Two upright steel guide tubes, 52 mm in diameter, steer the levelling head of a concrete screed, and each is gripped by one block on the lift frame. The tube's axis runs 33 mm behind an upright 12 mm steel plate with four M10 threads, spaced 78 mm across and 56 mm high about the axis. The frame's beam ends 57 mm from the axis on one side, and an electric cylinder begins 54 mm from it on the other. If the head catches a reinforcing bar, the tube tips fore and aft with 1,150 N m about the middle of the bolt pattern. The grip must release for service and withstand wet concrete. 400 blocks are wanted each year, for left and right sides.

The block has to bolt to the plate and squeeze the tube without extra parts, so the same bolts do both. A 2 mm slit runs from the bore through one side. The two bolts on that side cross it and draw it shut; the other two only hold the block.

I mill it from 6061-T6 plate: 106 mm wide, 66 mm deep and 100 mm high. The width leaves 1 mm to the cylinder and 4 mm to the beam. The depth puts the tube's axis 33 mm from the plate and leaves 7 mm of metal in front of and behind the 52 mm bore, thin enough to flex. The height gives a long grip against tipping. Wet concrete is alkaline and attacks bare aluminium, so the milled block is painted black.

In a snag the upper and lower bolt pairs form a couple: 1,150/0.056 = 20.5 kN, about 10 kN per bolt. The block is the same from top and bottom, so it turns over to fit the other side.

The part in OpenSCAD (millimetres):

```openscad
// Guide block.

$fn = 96;
eps = 0.01;

CLEAR = 11;  // M10, ISO 273 medium
LEAD_IN = 0.5;
BEAM = 50;
BEAM_Y = -607;
BEAM_FRONT = BEAM_Y + BEAM / 2;
MAST_Y = -615;
GUIDE_D = 52;
CLAMP_W = 106;
CLAMP_H = 100;
CLAMP_CORNER = 3;
CLAMP_BOLTS = [78, 56];
SLIT = 2;
CLAMP_REACH = BEAM_FRONT - MAST_Y;

GUIDE_BOLTS = [for (s = [-1, 1], k = [-1, 1]) [s * CLAMP_BOLTS[0] / 2, k * CLAMP_BOLTS[1] / 2]];

module body() {
    linear_extrude(height = CLAMP_H, center = true)
        offset(r = CLAMP_CORNER)
            square([CLAMP_W - 2 * CLAMP_CORNER, 2 * (CLAMP_REACH - CLAMP_CORNER)], center = true);
}

// The guide's bore, with a lead-in at both ends
module bore() {
    r = GUIDE_D / 2;
    h = CLAMP_H / 2;
    rotate_extrude()
        polygon([
            [0, -h - eps],
            [r + LEAD_IN + eps, -h - eps],
            [r, -h + LEAD_IN],
            [r, h - LEAD_IN],
            [r + LEAD_IN + eps, h + eps],
            [0, h + eps]
        ]);
}

module slit() {
    translate([0, -SLIT / 2, -CLAMP_H / 2 - eps])
        cube([CLAMP_W, SLIT, CLAMP_H + 2 * eps]);
}

module holes(diameter, mouths) {
    for (mouth = mouths)
        translate([mouth[0], 0, mouth[1]])
            rotate([90, 0, 0])
                cylinder(d = diameter, h = 2 * CLAMP_REACH + 2 * eps, center = true);
}

difference() {
    body();
    bore();
    slit();
    holes(CLEAR, GUIDE_BOLTS);
}
```
